Close the back of a 4.4 kW motor, carry its rear bearing against 1,000 N across the shaft, and give the encoder and its cover a seat; the rotor has 0.8 mm of air around it, the joints are to be IP67, and 3,000 a year are needed. From the aluminium frame's rear face and the shaft axis: the frame offers a 163 mm bore and four M6 threads on a 188 mm circle, the first 31° above the connector side, and a steel bearing sleeve of 68 mm diameter reaches from 17 mm inside to 2 mm behind. The shaft's 20 mm tail passes through to the encoder. Further back come the encoder's spring plate, on two M3 screws 75 mm apart, above and below the axis, and 9 mm behind the frame, and a cover with a 91 mm bore, a pocket 38 mm wide that reaches 60 mm from the axis on the connector side, and four M4 screws on a 108 mm circle, at 45° to that side, which must fit one way only; the motor warms by 60 K.

Ribs, bosses and seats on both sides suit a die casting in A380. The spigot and the sleeve's seat are turned in one holding, because any offset between them comes out of the 0.8 mm air gap.

The spigot is 7 mm long with 0.1 mm of play and an O-ring groove. A 77 mm hub leaves 4.5 mm of wall round the sleeve. The bracket is warmed and shrinks on with 0.09 mm interference. At 60 K rise A380 outgrows steel by 0.042 mm over 68 mm, so about half the grip remains.

The rim is only 3 mm thick, stiffened by eight ribs. The M6 heads are sunk in bosses 14 mm high. A 90 mm raised ring centres the cover, and four small feet stand 1.2 mm above the seat to set its gasket's squeeze. A rib towards the connector side stops the cover from seating any other way.

The part in FreeCAD (millimetres):

```python
"""Rear bracket."""

from math import acos, asin, atan2, cos, degrees, radians, sin, sqrt, tan
import FreeCAD as App
import Part
from FreeCAD import Vector

STOCK = 0.6  # on die-cast faces that are machined
DRAFT_OUT, DRAFT_IN = 1.5, 3
EDGE = 0.5  # lead-in chamfers
SPIGOT_PLAY = 0.1
CLEAR = {2: 2.4, 2.5: 2.9, 3: 3.4, 4: 4.5, 5: 5.3, 6: 6.6, 12: 13.5}
PITCH = {2: 0.4, 2.5: 0.45, 3: 0.5, 4: 0.7, 5: 0.8, 6: 1, 12: 1.75}
DRILL_POINT = 140
SQUARE = 180
AXIS_H = SQUARE / 2
BARREL_R, LOBE_HALF, LOBE_ROUND = 86.5, 57, 4
FIN_ROUND = 1
BANK_TOP = 54.7
BANK_ROOT = 56
TIE_R = 94
TIE_ANGLE = 59
REAR_BORE_D = 163
SPIGOT_L, SPIGOT_INNER_R = 7, 78
CORD_GROOVE_W = 2.2
CORD_GROOVE_DEPTH = 1.2
CORD_FROM = 2
WAVE_H = 2
SLEEVE_D = 68
SLEEVE_L = 19
WEB_T = 4
RIB_T = 3
TIE_BOSS_D = 15
TIE_HEAD_D, TIE_HEAD_H = 11, 6.5
REAR_RIM_T, REAR_BOSS_H = 3, 14
REAR_HUB_R, REAR_WALL, REAR_HOLE_D, MOUNT_BOSS_D = 38.5, 5.5, 24, 7.5
SEAT_H, LIP_H, LIP_R = 9, 12, (42, 45)  # the cover's seat and pilot
COVER_TAP, MOUNT_TAP = 8.5, 5.5
COVER_KEY_R, COVER_KEY_W = 54, 3.5  # a rib in the cover's receptacle pocket; any other way round, the cover stands on it
GASKET_GAP = 1.2
COVER_H = 54
COVER_R = 48.5
COVER_WALL = 3
COVER_DRAFT = 1
COVER_LIP = 2
COVER_SCREW_R = 54
COVER_EAR_D = 11
PAD_X, PAD_HALF, PAD_WALL = 65, 22, 5
MOUNT_R = 37.5


def polar(radius, angle):
    return radius * cos(radians(angle)), radius * sin(radians(angle))


def circle_of(radius, count, first=0):
    return [polar(radius, first + 360 * k / count) for k in range(count)]


def lean(height, angle=DRAFT_IN):
    return abs(height) * tan(radians(angle))


def drafted(arcs, z, height, angle):
    """A prism that narrows from z on. Its outline is (x, y, radius, from, to) arcs, clockwise where hollow, and the lines between them."""
    def rim(level, inset):
        points = []
        for x, y, r, a, b in arcs:
            r += -inset if b > a else inset
            points.append([Vector(x + r * cos(radians(t)), y + r * sin(radians(t)), level) for t in (a, (a + b) / 2, b)])
        return points

    first, last = rim(z, 0), rim(z + height, lean(height, angle))
    faces = []
    for points in (first, last):
        edges = []
        for here, after in zip(points, points[1:] + points[:1]):
            edges.append(Part.Arc(*here).toShape())
            if (after[0] - here[2]).Length > 1e-6:
                edges.append(Part.makeLine(here[2], after[0]))
        faces.append(Part.Face(Part.Wire(edges)))
    for k, (x, y, r, a, b) in enumerate(arcs):
        n = (k + 1) % len(arcs)
        side = Part.makeLine(first[k][0], last[k][0])
        faces.append(side.revolve(Vector(x, y, 0), Vector(0, 0, 1 if b > a else -1), abs(b - a)))
        if (first[n][0] - first[k][2]).Length > 1e-6:
            faces.append(Part.Face(Part.makePolygon([first[k][2], first[n][0], last[n][0], last[k][2], first[k][2]])))
    return Part.Solid(Part.Shell(faces))


def round_end(solid, z, radius):
    """Fillet the edges of the flat end at z."""
    return solid.makeFillet(radius, [e for e in solid.Edges if abs(e.CenterOfMass.z - z) < 0.01])


def turned(corners):
    """A solid of revolution from (x, z) or (x, z, radius) corners; the first and last are sharp."""
    spots = [Vector(c[0], 0, c[1]) for c in corners]
    edges, end = [], spots[-1]
    for k, corner in enumerate(corners):
        spot = spots[k]
        if len(corner) == 3:
            radius = corner[2]
            u = (spots[k - 1] - spot).normalize()
            v = (spots[k + 1] - spot).normalize()
            half = u.getAngle(v) / 2
            start, after = spot + u * (radius / tan(half)), spot + v * (radius / tan(half))
            middle = spot + (u + v).normalize() * (radius / sin(half) - radius)
            edges += [Part.makeLine(end, start), Part.Arc(start, middle, after).toShape()]
            end = after
        else:
            edges.append(Part.makeLine(end, spot))
            end = spot
    return Part.Face(Part.Wire(edges)).revolve(Vector(0, 0, 0), Vector(0, 0, 1), 360)


def tap_drill_depth(size, depth):
    return depth + 3 * PITCH[size]


def tapped_hole(size, depth):
    """The room of a blind tapped hole, from z = 0 down: thread, drilled run-out and point."""
    core, floor = (size - PITCH[size]) / 2, tap_drill_depth(size, depth)
    point = core / tan(radians(DRILL_POINT / 2))
    return turned([(0, 0), (size / 2, 0), (size / 2, -depth), (core, -depth), (core, -floor), (0, -floor - point)])


TIE_POINTS = circle_of(TIE_R, 4, TIE_ANGLE)
REAR_TIE_POINTS = [(-x, y) for x, y in TIE_POINTS]
BANK_FOOT = sqrt(BARREL_R**2 - BANK_ROOT**2)


def body_outline():
    """The cross that the frame and the rear bracket share: barrel, two side lobes and two fin banks."""
    reach = BARREL_R + FIN_ROUND
    low = degrees(asin((LOBE_HALF + FIN_ROUND) / reach))
    slope = atan2(BANK_ROOT - BANK_TOP, AXIS_H - BANK_FOOT)
    flank = BANK_ROOT * cos(slope) + BANK_FOOT * sin(slope)
    high = degrees(slope + acos((flank + FIN_ROUND) / reach))
    corner_y = AXIS_H - FIN_ROUND
    corner_x = (flank - FIN_ROUND - corner_y * sin(slope)) / cos(slope)
    slope = degrees(slope)
    quarter = [
        (AXIS_H - LOBE_ROUND, LOBE_HALF - LOBE_ROUND, LOBE_ROUND, 0, 90),
        (*polar(reach, low), FIN_ROUND, 270, 180 + low),
        (0, 0, BARREL_R, low, high),
        (*polar(reach, high), FIN_ROUND, 180 + high, 180 + slope),
        (corner_x, corner_y, FIN_ROUND, slope, 90),
    ]
    half = quarter + [(-x, y, r, 180 - b, 180 - a) for x, y, r, a, b in reversed(quarter)]
    return half + [(-x, -y, r, a + 180, b + 180) for x, y, r, a, b in half]


def spigot(diameter, z):
    """A bracket's spigot with its O-ring groove, from the joint face at z toward -z."""
    r, root = (diameter - SPIGOT_PLAY) / 2, diameter / 2 - CORD_GROOVE_DEPTH
    a, b, end = z - CORD_FROM, z - CORD_FROM - CORD_GROOVE_W, z - SPIGOT_L
    return [(r, z), (r, a), (root, a), (root, b), (r, b), (r, end + EDGE), (r - EDGE, end)]


def spigot_casting(diameter, z):
    """The spigot as cast, on the joint face at z, as far as the ring's inner edge at its end."""
    end = z - SPIGOT_L - STOCK
    return [(diameter / 2 + STOCK + lean(SPIGOT_L, DRAFT_OUT), z - STOCK, 1), (diameter / 2 + STOCK, end), (SPIGOT_INNER_R, end)]


COVER_SCREW_POINTS = circle_of(COVER_SCREW_R, 4, 45)
MOUNT_POINTS = circle_of(MOUNT_R, 2, 90)
PAD_CAST_X = PAD_X + STOCK / 2 + lean(COVER_H, COVER_DRAFT)


def keyhole(radius, half, reach, corner=2):
    """The cover's outline: a circle with the receptacle's pad toward +X."""
    neck = degrees(asin((half + corner) / (radius + corner)))
    x, y = polar(radius + corner, neck)
    return [
        (reach - corner, half - corner, corner, 0, 90),
        (x, y, corner, 270, 180 + neck),
        (0, 0, radius, neck, 360 - neck),
        (x, -y, corner, 180 - neck, 90),
        (reach - corner, corner - half, corner, -90, 0),
    ]


def cover_flange(more=0):
    """The keyhole with an ear at each cover screw."""
    radius, ear, blend = COVER_R + COVER_LIP + more, COVER_EAR_D / 2 + more, 2
    arcs = keyhole(radius, PAD_HALF + COVER_LIP + more, PAD_CAST_X + 0.3 + more, 4)
    reach = radius + blend
    swing = degrees(acos((reach**2 + COVER_SCREW_R**2 - (ear + blend)**2) / (2 * reach * COVER_SCREW_R)))
    x, y = polar(reach, swing)
    turn = degrees(atan2(y, COVER_SCREW_R - x))
    start, end = arcs[2][3:]
    rim = []
    for a in (45, 135, 225, 315):
        rim += [
            (0, 0, radius, start, a - swing),
            (*polar(reach, a - swing), blend, a + 180 - swing, a + turn),
            (*polar(COVER_SCREW_R, a), ear, a + turn - 180, a + 180 - turn),
            (*polar(reach, a + swing), blend, a - turn, a + swing - 180),
        ]
        start = a + swing
    rim.append((0, 0, radius, start, end))
    return arcs[:2] + rim + arcs[3:]


def cover_room():
    return keyhole(COVER_R - COVER_WALL, PAD_HALF - COVER_WALL, PAD_X - PAD_WALL, 3)


def cover_key():
    """The key's outline, a rounded rectangle."""
    r = 1.2
    x0, x1, y = LIP_R[0] + 0.5 + r, COVER_KEY_R - r, COVER_KEY_W / 2 - r
    return [(x1, y, r, 0, 90), (x0, y, r, 90, 180), (x0, -y, r, 180, 270), (x1, -y, r, 270, 360)]


def rib():
    """A rib along +X, between the cover's seat and the spigot."""
    z, height = REAR_RIM_T - 1, REAR_WALL - REAR_RIM_T + 1
    wires = []
    for level, inset in ((z, 0), (z + height, lean(height, 2 * DRAFT_IN))):
        x0, x1, y = COVER_R - 2 + inset, SPIGOT_INNER_R + 2 - inset, RIB_T / 2 - inset
        wires.append(Part.makePolygon([Vector(x0, -y, level), Vector(x1, -y, level), Vector(x1, y, level), Vector(x0, y, level), Vector(x0, -y, level)]))
    return Part.makeLoft(wires, True, True)


SLEEVE_END = WAVE_H - SLEEVE_L
REAR_INSIDE = [(SLEEVE_D / 2 + EDGE, SLEEVE_END), (SLEEVE_D / 2, SLEEVE_END + EDGE), (SLEEVE_D / 2, WAVE_H), (REAR_HOLE_D / 2, WAVE_H)]
COVER_FOOT_H = SEAT_H + GASKET_GAP


def rear_bracket_casting():
    hub_end, roof = SLEEVE_END - STOCK, REAR_WALL - WEB_T
    plate = drafted(body_outline(), -STOCK, REAR_RIM_T + STOCK, DRAFT_IN)
    parts = []
    for x, y in REAR_TIE_POINTS:
        boss = Part.makeCone(TIE_BOSS_D / 2 + lean(REAR_BOSS_H, 2), TIE_BOSS_D / 2, REAR_BOSS_H + STOCK, Vector(x, y, -STOCK))
        parts.append(round_end(boss, REAR_BOSS_H, 0.8))
    parts += [rib().rotated(Vector(0, 0, 0), Vector(0, 0, 1), 22.5 + 45 * k) for k in range(8)]
    parts.append(drafted(cover_flange(0.5), REAR_RIM_T - 1, SEAT_H - REAR_RIM_T + 1, DRAFT_IN))
    casting = plate.multiFuse(parts).removeSplitter()

    well = round_end(drafted(cover_room(), SEAT_H, REAR_WALL - SEAT_H, 2 * DRAFT_IN), REAR_WALL, 0.8)
    hollow = round_end(drafted(cover_room(), STOCK, -roof - STOCK, 2 * DRAFT_IN), -roof, 1)
    hollow = hollow.rotated(Vector(0, 0, 0), Vector(1, 0, 0), 180)
    casting = casting.cut(well).cut(hollow)

    parts = [
        turned([(LIP_R[0] - 2, REAR_WALL - 1), (LIP_R[1] + 0.9, REAR_WALL - 1), (LIP_R[1] + 0.2, SEAT_H), (LIP_R[1], LIP_H, 0.8), (LIP_R[0], LIP_H, 0.8),
                (LIP_R[0] - 0.4, REAR_WALL, 1), (LIP_R[0] - 2, REAR_WALL)]),
        drafted(cover_key(), REAR_WALL - 1, REAR_BOSS_H - REAR_WALL + 1, DRAFT_IN),
    ]
    for x, y in MOUNT_POINTS:
        parts.append(Part.makeCone(MOUNT_BOSS_D / 2 + 0.3, MOUNT_BOSS_D / 2, SEAT_H - REAR_WALL + 1, Vector(x, y, REAR_WALL - 1)))
    parts.append(turned([(BARREL_R - 2, 0), (BARREL_R - 2, -STOCK), *spigot_casting(REAR_BORE_D, 0), (SPIGOT_INNER_R - lean(SPIGOT_L), -STOCK, 1), (SPIGOT_INNER_R - 5, -STOCK), (SPIGOT_INNER_R - 5, 0)]))
    for x, y in COVER_SCREW_POINTS:
        parts.append(Part.makeCone(MOUNT_BOSS_D / 2 - 0.3, MOUNT_BOSS_D / 2, 3, Vector(x, y, -3)))
        parts.append(Part.makeCone(MOUNT_BOSS_D / 2, MOUNT_BOSS_D / 2 - 0.1, GASKET_GAP, Vector(x, y, SEAT_H)))
    parts.append(turned([(REAR_HUB_R + 2.5, roof + 1), (REAR_HUB_R + 2.5, roof), (REAR_HUB_R + lean(hub_end, 2), roof, 1.5), (REAR_HUB_R, hub_end), (0, hub_end), (0, roof + 1)]))
    return casting.multiFuse(parts).removeSplitter()


far = SQUARE
bracket = rear_bracket_casting()
bracket = bracket.common(turned([(far, 0), *spigot(REAR_BORE_D, 0), (REAR_HUB_R + 2, -SPIGOT_L), (REAR_HUB_R + 2, SLEEVE_END), *REAR_INSIDE, (REAR_HOLE_D / 2, far), (far, far)]))
holes = []
for x, y in REAR_TIE_POINTS:
    hole = Part.makeCylinder(CLEAR[6] / 2, REAR_BOSS_H + 5, Vector(x, y, -5))
    head = Part.makeCylinder(TIE_HEAD_D / 2, TIE_HEAD_H, Vector(x, y, REAR_BOSS_H - TIE_HEAD_H))
    holes.append(hole.fuse(head))
for size, depth, points, z in ((4, COVER_TAP, COVER_SCREW_POINTS, COVER_FOOT_H), (3, MOUNT_TAP, MOUNT_POINTS, SEAT_H)):
    for x, y in points:
        holes.append(tapped_hole(size, depth).translated(Vector(x, y, z)))
for hole in holes:
    bracket = bracket.cut(hole)

result = bracket.removeSplitter()
Part.show(result)
```
